The driver's panel sits at the rear of a robot's deck, outdoors, and holds a battery display and a stop button that gets slapped. Neither may stand above the deck. We need 200 a year.

Datum: vehicle centre and floor, y toward the rear. Deck: top z 266, underside 264. Its opening is ±34.2 wide at y 200.6, widens to ±60.4 at y 227.8 and runs on to the rear face at y 290. Below is a plastic cap with its floor at z 227. Its 6 mm rear wall is notched to z 249.5, ±49.8 wide there and ±59 at the top. M3 screws come down through the deck and up through the cap's floor, both at (±51, 210). The cap has a 4 mm drain at (0, 272.5).

Display: snaps into a 42 × 11 window in a wall of up to 2.5 mm, 1 mm bezel. Button: 16 mm thread, 22 mm head rising 12, 17 deep behind; released by twisting.

Sloping walls, a sunken well and tall posts in one piece would need a complicated mould, and 200 a year don't carry it. I print it in PA12 powder, with a 2.5 mm floor and sloping walls a little over 2 mm.

The recess floor lies 14 mm below the deck. Its front wall slopes at about 39 degrees, so the display faces someone standing behind. On that floor the button's head would lie only 2 mm below the deck, so the button sits in a well that falls 25 degrees toward the rear. Its head then stays about 4 mm below the deck. Guards beside it are only 3 mm high, which lets fingers reach the head's flanks to twist it.

Two posts fill the 37 mm between cap floor and deck. Threaded inserts at both ends take the screws, and webs tie the posts to the recess wall. At the deck the edge stands upright for 1.2 mm; otherwise the slope would end in a feather edge. A 4 mm hole in the well, over the cap's drain, lets rain out.

The part in CadQuery (millimetres):

```python
"""Control panel."""

import math
import cadquery as cq

INSERT_D = 4
SHEET = 2
DECK_Z = 266
KNEE_Z = 221  # the underside of the cap
NOSE_Y = 290
PANEL_SCREW = (51, 210)
UNDER_Z = DECK_Z - SHEET
CAP_FLOOR = 6
CAP_FLOOR_Z = KNEE_Z + CAP_FLOOR
PANEL_TOP, PANEL_UNDER = (60, 228, 34, 201), (49, 238, 33, 221.5)
RECESS_TOP, RECESS_FLOOR = (57.5, 229.5, 33, 204.5), (47.5, 238, 32, 222)
RECESS_Z, PANEL_WALL = 252, 2.5
PANEL_RIM = 1.2  # upright edge within the deck's thickness, where the sloping wall would run out to a feather
WELL_X, WELL_Y, WELL_SLOPE = 22, (241, 275), 25  # the stop button's well falls toward the rear
GUARD_X, GUARD_T, GUARD_H, GUARD_L = 15, 2.5, 3, 18  # low, so that fingers get at the latched button's flanks
SILL_W, SILL_SEAM = 5, (1, 0.5)  # the strip along the recess's open end, and the seam beside it: wide, deep
POST_D = 9
DRAIN_D, DRAIN_Y = 4, 272.5  # lets rain out of the well, over the cap's own drain
PRINT_PLAY = 0.2
DISPLAY = (42, 11)
DISPLAY_DOWN = 13
STOP_DOWN = 14
STOP_HOLE = 16.4

PANEL_SCREWS = [(side * PANEL_SCREW[0], PANEL_SCREW[1]) for side in (1, -1)]
PANEL_Z = RECESS_Z - PANEL_WALL
INSERT_HOLE = 10  # deep


def panel_plan(sizes, z):
    wide, bend, front_wide, front = sizes
    half = [(front_wide, front), (wide, bend), (wide, NOSE_Y)]
    points = [*half, *[(-x, y) for x, y in reversed(half)], half[0]]
    return cq.Sketch().polygon(points).vertices("not >Y").fillet(2).moved(cq.Location((0, 0, z)))


def panel_loft(low, z, top):
    """A tapered block from z up to the deck's top."""
    return cq.Workplane("XY").placeSketch(panel_plan(low, z), panel_plan(top, DECK_Z)).loft(ruled=True)


WALL_SLOPE = math.atan2(DECK_Z - RECESS_Z, RECESS_FLOOR[3] - RECESS_TOP[3])
DISPLAY_AT = cq.Plane(
    origin=(0, RECESS_TOP[3] + DISPLAY_DOWN * math.cos(WALL_SLOPE), DECK_Z - DISPLAY_DOWN * math.sin(WALL_SLOPE)),
    xDir=(-1, 0, 0),
    normal=(0, math.sin(WALL_SLOPE), math.cos(WALL_SLOPE)),
)
WELL_AT = cq.Location((0, WELL_Y[0], RECESS_Z), (1, 0, 0), -WELL_SLOPE)  # on the well's floor, with y down the slope
WELL_Z = RECESS_Z - (WELL_Y[1] - WELL_Y[0]) * math.tan(math.radians(WELL_SLOPE))
STOP_SEAT = WELL_AT * cq.Location((0, STOP_DOWN, 0))


def well(grown):
    """The stop button's well, or its outside."""
    drop = grown / math.cos(math.radians(WELL_SLOPE)) + grown * math.tan(math.radians(WELL_SLOPE))
    start = WELL_Y[0] - grown / math.sin(math.radians(WELL_SLOPE))
    return (
        cq.Workplane("YZ")
        .polyline([(start, RECESS_Z), (WELL_Y[1] + grown, WELL_Z - drop), (WELL_Y[1] + grown, RECESS_Z)])
        .close()
        .extrude(WELL_X + grown, both=True)
    )


recess = panel_loft(RECESS_FLOOR, RECESS_Z, RECESS_TOP)
rim = cq.Workplane("XY").placeSketch(panel_plan(PANEL_TOP, DECK_Z)).extrude(-PANEL_RIM)
posts = (
    cq.Workplane("XY", origin=(0, 0, CAP_FLOOR_Z))
    .pushPoints(PANEL_SCREWS)
    .circle(POST_D / 2)
    .extrude(UNDER_Z - CAP_FLOOR_Z)
)
panel = panel_loft(PANEL_UNDER, PANEL_Z, PANEL_TOP).union(rim).union(well(PANEL_WALL)).union(posts)

for x, y in PANEL_SCREWS:  # webs that tie them to the wall
    web = (
        cq.Workplane("XY", origin=(0, 0, PANEL_Z))
        .pushPoints([(x - math.copysign(POST_D, x), y + POST_D)])
        .slot2D(2 * math.sqrt(2) * POST_D + 2 * PANEL_WALL, 2 * PANEL_WALL, -math.copysign(45, x))
        .extrude(UNDER_Z - PANEL_Z)
    )
    panel = panel.union(web)

panel = panel.cut(recess).cut(well(0))
seam = cq.Workplane("XY", origin=(0, NOSE_Y - SILL_W, RECESS_Z - SILL_SEAM[1])).box(
    2 * RECESS_FLOOR[0] - 1, *SILL_SEAM, centered=(True, True, False)
)
panel = panel.cut(seam)

guard = (
    cq.Sketch()
    .polygon([
        (-GUARD_L / 2 - 3, -1),
        (GUARD_L / 2 + 6, -1),
        (GUARD_L / 2, GUARD_H),
        (-GUARD_L / 2, GUARD_H),
        (-GUARD_L / 2 - 3, -1),
    ])
    .vertices(">Y")
    .fillet(2)
)
for side in (1, -1):
    rail = cq.Workplane("YZ", origin=(side * GUARD_X, 0, 0)).placeSketch(guard).extrude(GUARD_T / 2, both=True)
    panel = panel.union(cq.Workplane(obj=rail.val().moved(STOP_SEAT)))

stop_hole = cq.Workplane(cq.Plane(STOP_SEAT)).circle(STOP_HOLE / 2).extrude(-(PANEL_WALL + 1))
window = cq.Workplane(DISPLAY_AT).box(DISPLAY[0] + PRINT_PLAY, DISPLAY[1] + PRINT_PLAY, 4 * PANEL_WALL)
drain = (
    cq.Workplane("XY", origin=(0, DRAIN_Y, RECESS_Z))
    .circle(DRAIN_D / 2)
    .extrude(-(RECESS_Z - CAP_FLOOR_Z))
)
panel = panel.cut(stop_hole).cut(window).cut(drain)

for z, depth in ((UNDER_Z, -INSERT_HOLE), (CAP_FLOOR_Z, INSERT_HOLE)):
    inserts = cq.Workplane("XY", origin=(0, 0, z)).pushPoints(PANEL_SCREWS).circle(INSERT_D / 2).extrude(depth)
    panel = panel.cut(inserts)

result = panel
```
